At the back of a robotic mower, a cover has to close the gap between the chassis deck and the shell, and carry two push buttons. From a datum on the deck's top face, on the centre line at the wheel axle, it stands on the deck, which has screw holes 135 mm out and 76 mm back, and 112 mm out and 80 mm back, on both sides; the shell's underside is 120 mm up at the axle and rises 0.058 mm per mm rearward, the wheels' inner faces are 155 mm out, and a hand grip about 117 mm wide and 16.5 mm high stands on the deck in the middle of the rear edge. The buttons have 10 mm threads, 12 mm flanges and 13 mm nuts, and sit 44 mm apart and 96 mm up; the cover sees sun, rain and hosing, and 20,000 are needed a year.

Sun and water decide the material: ASA, moulded with 2.5 mm walls. The rear wall is slightly peaked in plan, and a button's gasket and nut need a flat seat. I cut the peak off to a flat about 75 mm wide, which holds both flanges and nuts.

All walls lean 2 degrees and close in toward the foot, so the core draws out upward. Only the button holes need a slide.

The top edge follows the rise of the shell with a 0.3 mm seam. At the foot I keep just enough floor for two screws a side, with 4.5 mm holes. A notch 118 mm wide at its top clears the hand grip by about 1 mm and flares downward by 3.5 degrees, so that the mould halves can shut on each other there. The front edges are cut at a slant beside the wheels.

The model, in CadQuery:

```python
"""Tail cover. The origin lies on the centre line at the wheel axle, 89 below the deck's top face; y points to the rear and z up."""

from math import atan2, cos, radians, tan
import cadquery as cq

SIDES = (1, -1)  # left, right
WALL = 2.5
SHUT_OFF = 3.5  # lean of the edges along which the halves of a mould shut on each other
GAP = 0.3  # seam between two covers
FAR = 700
CLEAR_4 = 4.5
EAVE_ROOT = (157, -121, 206)  # a point on the upper face of the eave, the shell's lower edge
EAVE_RISE = 0.058
EAVE_THICK = 4
TAIL_PLAN = ((0, 101), (151, 87, 6), (151, 20))
TAIL_ARCH = (74, 58)  # the arch's rear edge, at the foot and at the eave
TAIL_SCREWS = ((135, 76), (112, 80))
TAIL_TOP, TAIL_DRAFT, TAIL_FLAT_Y = 215, 2, 97.5  # the flat in its middle carries the keys
KEY_X, KEY_Z, KEY_D = 22, 185, 10
GRIP_WIDTH, GRIP_Y, GRIP_ROOF, GRIP_WALL = 110, (74.6, 103.6), 103, 3  # pocket for the fingers
DECK_Z = (86, 89)


def lean(height, draft):
    return abs(height) * tan(radians(draft))


def eave(y):
    """Height of the eave's underside."""
    return EAVE_ROOT[2] - EAVE_THICK + EAVE_RISE * (y - EAVE_ROOT[1])


def both(spots):
    """Each place on the left and on the right."""
    return [(side * x, *rest) for x, *rest in spots for side in SIDES]


def whole(half):
    """A symmetric outline from its left half."""
    return [*half, *((-x, *rest) for x, *rest in reversed(half) if x)]


def outline(points, z=0, grow=0):
    """A closed wire through corners (x, y) or (x, y, radius), moved outward by grow."""
    spots = [cq.Vector(p[0], p[1], z) for p in points]
    sense = 1 if sum(a.cross(b).z for a, b in zip(spots, spots[1:] + spots[:1])) > 0 else -1
    bends = []
    for k, (point, spot) in enumerate(zip(points, spots)):
        come, go = (spot - spots[k - 1]).normalized(), (spots[(k + 1) % len(spots)] - spot).normalized()
        turn = atan2(come.cross(go).z, come.dot(go))
        out = cq.Vector(come.y + go.y, -come.x - go.x, 0).normalized() * sense
        corner, way = spot + out * (grow / cos(turn / 2)), 1 if turn * sense > 0 else -1
        radius = max(point[2] + way * grow, 0.3) if len(point) > 2 and point[2] else 0
        reach = radius * tan(abs(turn) / 2)
        middle = corner - out * (way * radius * (1 / cos(turn / 2) - 1))
        bends.append((corner - come * reach, middle, corner + go * reach, radius))
    edges = []
    for (start, middle, end, radius), following in zip(bends, bends[1:] + bends[:1]):
        if radius:
            edges.append(cq.Edge.makeThreePointArc(start, middle, end))
        edges.append(cq.Edge.makeLine(end, following[0]))
    return cq.Wire.assembleEdges(edges)


def prism(points, root, tip, draft, grow=0):
    """A drafted body along z. It has the outline at its tip and widens toward its root."""
    wires = [outline(points, root, grow + lean(tip - root, draft)), outline(points, tip, grow)]
    return cq.Workplane(obj=cq.Solid.makeLoft(wires, True))


def across(points, x0=-FAR, x1=FAR):
    """A (y, z) outline drawn along x."""
    return cq.Workplane("YZ", origin=(x0, 0, 0)).polyline(points).close().extrude(x1 - x0)


def tail_flat():
    return cq.Plane(origin=(0, TAIL_FLAT_Y, TAIL_TOP), xDir=(1, 0, 0), normal=(0, 1, -lean(1, TAIL_DRAFT)))


def tail_body(inset=0):
    foot = DECK_Z[1] + inset
    behind = cq.Workplane(tail_flat()).workplane(offset=-inset).rect(2 * FAR, 2 * FAR).extrude(100)
    return prism(whole(TAIL_PLAN), TAIL_TOP, foot, TAIL_DRAFT, -lean(TAIL_TOP - foot, TAIL_DRAFT) - inset).cut(behind)


def key_hole(side):
    """A tapered hole, narrowest at its inner end."""
    depth, radius = 45, (KEY_D + 0.3) / 2
    return cq.Solid.makeCone(
        radius + lean(depth, 0.6), radius, depth, cq.Vector(side * KEY_X, TAIL_FLAT_Y + 40, KEY_Z), cq.Vector(0, -1, 0)
    )


def above_tail():
    return across([(0, eave(0) - GAP), (150, eave(150) - GAP), (150, 260), (0, 260)])


def grip_notch():
    return prism(grip_plan(), 80, GRIP_ROOF + WALL + 1, SHUT_OFF, GRIP_WALL + 1)


def grip_plan():
    (front, rear), x = GRIP_Y, GRIP_WIDTH / 2
    return whole([(x, front), (x, rear, 6)])


foot, head = TAIL_ARCH
(outer_x, outer_y), (inner_x, inner_y) = TAIL_SCREWS
opening = whole([(0, 93.2), (inner_x - 7, 83.6), (inner_x - 7, inner_y - 6, 3), (outer_x - 9, outer_y - 5), (160, outer_y - 5), (160, 0)])
arch = [(0, 80), (foot, 80), (foot, DECK_Z[1] + WALL), (head, eave(head)), (0, eave(head))]

tail = tail_body().cut(tail_body(WALL)).cut(above_tail())
for side in SIDES:
    tail = tail.cut(across(arch, side * (outer_x + 7), side * FAR))
tail = tail.cut(across([(0, 80), (head, 80), (head, 260), (0, 260)]))
tail = tail.cut(grip_notch())
for side in SIDES:
    tail = tail.cut(key_hole(side))
tail = tail.cut(cq.Workplane("XY").add(outline(opening, 80)).toPending().extrude(DECK_Z[1] + WALL - 80))
tail = tail.cut(
    cq.Workplane("XY", origin=(0, 0, DECK_Z[1])).pushPoints(both(TAIL_SCREWS)).circle(CLEAR_4 / 2).extrude(WALL)
)

result = tail
```
